Housing of a fan-cooled pump motor, 3,000 a year. Datum: centre of its lower end face; 0° faces the terminal box; mm.
- Pump body below, end shield on top at 139: spigots 114.98 across, 4 long.
- Stator: steel, 115.1 across, at 31 to 106, up to 80 °C above assembly temperature; end turns 103 across, at 5 to 132.
- Four M5 bolts pass outside on a 132 circle, at 45°, 135°, 225° and 315°.
- Terminal box: flat back 72.6 from the axis, centre 109 up. M4 screws, sideways and up from that centre: (±22, 19), (±22, −22), (±7, −4), (−9, −22). Leads pass at (0, 18). A 2 mm gasket is squeezed to 1.6.
- Nameplate at −83.6°, centre 116.5 up, with 2 mm pins 20.7° to either side.
- Air comes down inside a 141.6 circle.
- 2.1 N m; about 250 W of heat; coolant splash.

Heat and the many attachments settle it: a pressure die casting in A380 gives fins, terminal pad and bosses in one piece. The fins run along the pull with 0.5° of draft, reach radius 70 mm to stay inside the air stream, and are pitched so that the four bolts drop between them.

Both ends are bored to 115 mm for the spigots. The stator is shrunk in against a shoulder, with 0.1 mm of grip. Aluminium outgrows steel by about (22 − 12) × 10⁻⁶ × 115 × 80 = 0.09 mm, which nearly frees it when hot, so a tapped M5 hole through the pad takes a locking screw.

One slide in the die forms the pad, with pockets that keep the walls even. Seven bosses stand 1.6 mm proud of it: the box bears on metal, and the gasket is squeezed by a fixed amount. Two fins widen to 7 mm lands for the nameplate's pins.

The part in build123d (millimetres):

```python
"""Frame. Heights count from the underside of the pump: the frame's lower end face, the brief's datum, lies at z = 331."""

import functools
import math
from build123d import *

DIE_STOCK = 0.5
PIN_DRAFT = 3
LEAD_IN = 0.5
SPIGOT_H = 4
SEAT_R = 61.5
SEAT_Z = 331
STATOR_R = 57.5
BORE_R = 30
CORE_Z = 362
CORE_L = 75
STATOR_SCREW_Z = 401.5
STATOR_WEB = 9
FRAME_TOP, FRAME_R, FRAME_DRAFT = 470, 62.7, 0.5
FINS, FIN_R, FIN_TIP, FIN_ROOT, FIN_END = 28, 70, 5.4, 7, 338
PAD_X, PAD_W, PAD_Z, PAD_WALL = 71, 67, 392, 3
WAIST_R, LEAD_Z, LEAD_D, PAD_TAP = 55.5, 458, 16, 10
PAD_BOSS_D = 8  # the screws in the box bear on these, beside the gasket
PLATE_H = 39
PLATE_T = 0.5
PLATE_Z = 447.5
PLATE_PIN = 2
PLATE_ANGLE, PLATE_SPREAD, PLATE_LAND = 180 / FINS - 90, 20.7, 7  # two fins widen to lands for the plate's pins
BOX_Z = 440
PAD_GASKET_H = 62
PAD_GAP = 1.6
BOARD_Y = -4
STUD_PITCH = 14
BOX_SCREWS, EARTH_AT = [(x, y) for y in (19, -22) for x in (-22, 22)], (-9, -22)
HUNG = (Align.CENTER, Align.CENTER, Align.MAX)
CORE_TOP = CORE_Z + CORE_L
BOX_X = PAD_X + PAD_GAP
BOARD_SCREWS = [(s * STUD_PITCH / 2, BOARD_Y) for s in (-1, 1)]
PAD_HOLES = [*BOX_SCREWS, *BOARD_SCREWS, EARTH_AT]
PAD = Plane((PAD_X, 0, BOX_Z), x_dir=(0, 1, 0), z_dir=(1, 0, 0))
BOX = PAD.offset(BOX_X - PAD_X)


def tan(angle):
    return math.tan(math.radians(angle))


def radial(radius, angle, z):
    """A place on the side of the motor, its z pointing outward and its y upward."""
    return Rot(0, 0, angle) * Plane((radius, 0, z), x_dir=(0, 1, 0), z_dir=(1, 0, 0)).location


def turned(*outline):
    """A solid of revolution about z from corners (r, z) or (r, z, fillet)."""
    with BuildPart() as solid:
        with BuildSketch(Plane.XZ) as section:
            Polygon(*[p[:2] for p in outline], align=None)
            for r, z, round_ in [p for p in outline if len(p) == 3]:
                fillet(section.vertices().sort_by_distance((r, z))[0], round_)
        revolve(axis=Axis.Z)
    return solid.part


def pad_pockets():
    """What the slide forms in the pad: pockets round the screw bosses, the lead hole and the screw holes."""
    top, low, wide = FRAME_TOP - BOX_Z, PAD_Z - BOX_Z, PAD_W - 2 * PAD_WALL - 3
    with BuildPart() as pockets:
        with BuildSketch(PAD) as plan:
            with Locations((0, top - PAD_WALL)):
                RectangleRounded(wide, PAD_GASKET_H - 2 * PAD_WALL, 2, align=(Align.CENTER, Align.MAX))
            with Locations(*[(side * (wide + STATOR_WEB) / 4, low + PAD_WALL) for side in (-1, 1)]):
                RectangleRounded((wide - STATOR_WEB) / 2, top - low - PAD_GASKET_H - PAD_WALL, 2, align=(Align.CENTER, Align.MIN))
            with Locations(*PAD_HOLES):
                Circle(PAD_BOSS_D / 2, mode=Mode.SUBTRACT)
        extrude(amount=-18, taper=2)
        add(turned((0, SEAT_Z), (FRAME_R - 0.8, SEAT_Z), (FRAME_R + 0.4, FRAME_TOP), (0, FRAME_TOP)), mode=Mode.SUBTRACT)
        with BuildSketch(PAD):
            with Locations((0, LEAD_Z - BOX_Z)):
                Circle(LEAD_D / 2)
        extrude(amount=-18, taper=PIN_DRAFT)
        with Locations(BOX):
            with Locations(*PAD_HOLES):
                Cone(1.15, 1.45, PAD_TAP - 4, align=HUNG)  # leads for the tap drill
        with Locations(STATOR_SCREW_AT):
            Cone(1.4, 1.9, 10, align=HUNG)
    return pockets.part


def pad_bosses():
    with BuildPart() as bosses:
        with BuildSketch(PAD):
            with Locations(*PAD_HOLES):
                Circle(PAD_BOSS_D / 2)
        extrude(amount=BOX_X - PAD_X, taper=PIN_DRAFT)
    return bosses.part


@functools.cache
def frame_outside():
    top, low = FRAME_TOP + DIE_STOCK, SEAT_Z - DIE_STOCK
    with BuildPart() as frame:
        with BuildSketch(Plane.XY.offset(top)) as section:
            Circle(FRAME_R)
            with PolarLocations(0, FINS):
                Polygon((FRAME_R - 1, -FIN_ROOT / 2), (FIN_R, -FIN_TIP / 2), (FIN_R, FIN_TIP / 2), (FRAME_R - 1, FIN_ROOT / 2), align=None)
            fillet([v for v in section.vertices() if math.hypot(v.X, v.Y) < FIN_R - 1], 0.8)
            fillet([v for v in section.vertices() if math.hypot(v.X, v.Y) > FIN_R - 1], 2)
        extrude(amount=low - top, taper=FRAME_DRAFT)
        with BuildSketch(Plane.XY.offset(top)) as lands:
            with PolarLocations(FRAME_R - 1, 2, PLATE_ANGLE - PLATE_SPREAD, 4 * PLATE_SPREAD):
                Rectangle(10, PLATE_LAND, align=(Align.MIN, Align.CENTER))
            Circle(FIN_R + 0.02, mode=Mode.INTERSECT)
            fillet([v for v in lands.vertices() if math.hypot(v.X, v.Y) > FIN_R], 1)
        extrude(amount=PLATE_Z - PLATE_H / 2 - top, taper=FRAME_DRAFT)
        add(turned((SEAT_R - 0.3, low), (2 * FIN_R, low), (2 * FIN_R, FIN_END + 6), (FIN_R, FIN_END + 6), (FIN_R - 3, FIN_END + 1), (SEAT_R - 0.2, FIN_END)), mode=Mode.SUBTRACT)
        with BuildSketch(Plane.YZ.offset(PAD_X)):
            narrow = PAD_W / 2 - (top - PAD_Z) * tan(FRAME_DRAFT)
            Polygon((-narrow, PAD_Z), (narrow, PAD_Z), (PAD_W / 2, top), (-PAD_W / 2, top), align=None)
        extrude(amount=-25)
        add(pad_bosses())
    return frame.part


def frame_cores():
    """The two die cores, which meet at the stator's shoulder."""
    mouth = STATOR_R - DIE_STOCK
    return (turned((0, SEAT_Z - DIE_STOCK), (mouth + 0.2, SEAT_Z - DIE_STOCK), (WAIST_R, CORE_TOP), (0, CORE_TOP)),
            turned((0, CORE_TOP), (WAIST_R, CORE_TOP), (WAIST_R + 1.2, FRAME_TOP + DIE_STOCK), (0, FRAME_TOP + DIE_STOCK)))


PLATE_R = FIN_R - (FRAME_TOP + DIE_STOCK - PLATE_Z) * tan(FRAME_DRAFT)
PLATE = radial(PLATE_R, PLATE_ANGLE, PLATE_Z) * Rot(FRAME_DRAFT, 0, 0)
STATOR_SCREW_AT = radial(PAD_X, 0, STATOR_SCREW_Z)  # in the web between the pad's lower pockets


def plate_pins(place=PLATE):
    return [place * Pos(0, 0, -PLATE_R) * Rot(0, side * PLATE_SPREAD, 0) * Pos(0, 0, PLATE_R + PLATE_T) for side in (-1, 1)]


with BuildPart() as frame:
    add(frame_outside())
    add([*frame_cores(), pad_pockets()], mode=Mode.SUBTRACT)
    add(turned((STATOR_R, SEAT_Z + 2 * LEAD_IN), (STATOR_R + LEAD_IN, SEAT_Z), (2 * FIN_R, SEAT_Z), (2 * FIN_R, FRAME_TOP), (STATOR_R, FRAME_TOP), (STATOR_R, FRAME_TOP - SPIGOT_H - 0.5),
               (BORE_R, FRAME_TOP - SPIGOT_H - 0.5), (BORE_R, CORE_TOP), (STATOR_R, CORE_TOP)), mode=Mode.INTERSECT)
    with Locations(BOX):
        with Locations(*PAD_HOLES):
            Hole(2, PAD_TAP)
            Hole(1.65, PAD_TAP + 2)
    with Locations(STATOR_SCREW_AT):
        Hole(2.5, PAD_X - WAIST_R)
    with Locations(*plate_pins()):
        Hole(PLATE_PIN / 2, 6.5)

result = frame.part
```
